An inductive sensor finds a turntable's start position by looking up at slots in a turning disc. This part holds it on the lid. Datum: the sensor's axis on the lid's top, +x roughly towards the spindle; mm.

- Sensor: M4 x 0.5, 22 long, with two nuts (7 across flats, 2 thick). Its face stands at 7.5 and must be adjustable in height. The disc's underside is at 8.
- Below the sensor the lid has a 16 x 12 opening, to be covered.
- Lid threads, M3: (-1.7, 25.7) and (11.4, -23.1). A key reaches them through the disc's slots.
- The slots are 7 wide, roughly along x, and the sensor must be centred in them to a few tenths, so allow 1 mm of shift each way.
- Free area on the lid: x from -72 to 23, y from -48 to 47.
- Indoor use, 60 a year.

There are only 8 mm between lid and disc, so a flat plate is the natural holder. It is laser-cut from 2 mm S235. With the upper nut on top, 3.5 mm of the sensor's thread still stands free below its face, which leaves room to set the height.

The sensor passes through a 4.5 mm hole and is locked by a nut on each side. To centre it in the disc's slots, the plate shifts on its two M3 screws. Their holes are slots 3.4 mm wide that allow 1.5 mm each way along x.

The main part is 70 mm wide, which takes in both screws and covers the opening in the lid. It ends about 19 mm from the sensor on the spindle's side, inside the free area. On the other side a tongue 42 mm wide runs out to 59 mm from the sensor and has a waisted opening.

CAD program (CadQuery, mm):

```python
"""Sensor plate. The solid's origin is on the lid's top, 54.8 from the sensor's axis along +x: the sensor's hole is at (-54.8, 0)."""

from math import asin, cos, degrees, radians, sin
import cadquery as cq

CLEAR = {3: 3.4, 4: 4.5, 5: 5.5, 6: 6.6, 8: 9}


def polar(r, angle, about=(0, 0)):
    return about[0] + r * cos(radians(angle)), about[1] + r * sin(radians(angle))


AXIS = (9, -26)
SPOKES = 8
SLOT_R = 66
SENSOR_PLATE_T, SENSOR_Y, TONGUE_X, TONGUE_W, SENSOR_HEAD_X, SENSOR_HEAD_W = 2, -43, -114, 42, -78, 70
SENSOR_PLATE_END = -36
SENSOR_D = 4
WINDOW_X, WINDOW_L, WINDOW_W, WINDOW_WAIST = -95.5, 22, 8, 3
SENSOR_ANGLE = 180 + degrees(asin((AXIS[1] - SENSOR_Y) / SLOT_R))
SENSOR = polar(SLOT_R, SENSOR_ANGLE, AXIS)
SENSOR_SCREWS = [polar(SLOT_R, SENSOR_ANGLE + side * 180 / SPOKES, AXIS) for side in (-1, 1)]  # a key reaches them through the slots

# a waisted opening in the tongue
side = [(WINDOW_L / 2, WINDOW_W / 2), (0, WINDOW_WAIST / 2), (-WINDOW_L / 2, WINDOW_W / 2)]
window = (
    cq.Workplane("XY")
    .polyline(side + [(-x, -y) for x, y in side])
    .close()
    .extrude(SENSOR_PLATE_T)
    .edges("|Z")
    .fillet(1)
    .translate((WINDOW_X, 0, 0))
)

tongue, head = TONGUE_W / 2, SENSOR_HEAD_W / 2
edge = [(TONGUE_X + 2, tongue), (SENSOR_HEAD_X - 3, tongue), (SENSOR_HEAD_X + 3, head), (SENSOR_PLATE_END, head)]
plate = (
    cq.Workplane("XY")
    .polyline(edge + [(x, -y) for x, y in edge[::-1]])
    .threePointArc((TONGUE_X, 0), edge[0])
    .close()
    .extrude(SENSOR_PLATE_T)
    .edges("|Z")
    .filter(lambda e: e.Center().x > TONGUE_X + 5)
    .fillet(6)
    .edges("|Z")
    .edges("<X")
    .fillet(2)
    .cut(window)
)
plate = (
    plate.copyWorkplane(cq.Workplane("XY"))
    .pushPoints([(x, y - SENSOR_Y) for x, y in SENSOR_SCREWS])
    .slot2D(3 + CLEAR[3], CLEAR[3])
    .cutBlind(SENSOR_PLATE_T)
    .copyWorkplane(cq.Workplane("XY"))
    .pushPoints([(SENSOR[0], 0)])
    .circle(CLEAR[SENSOR_D] / 2)
    .cutBlind(SENSOR_PLATE_T)
)

result = plate
```
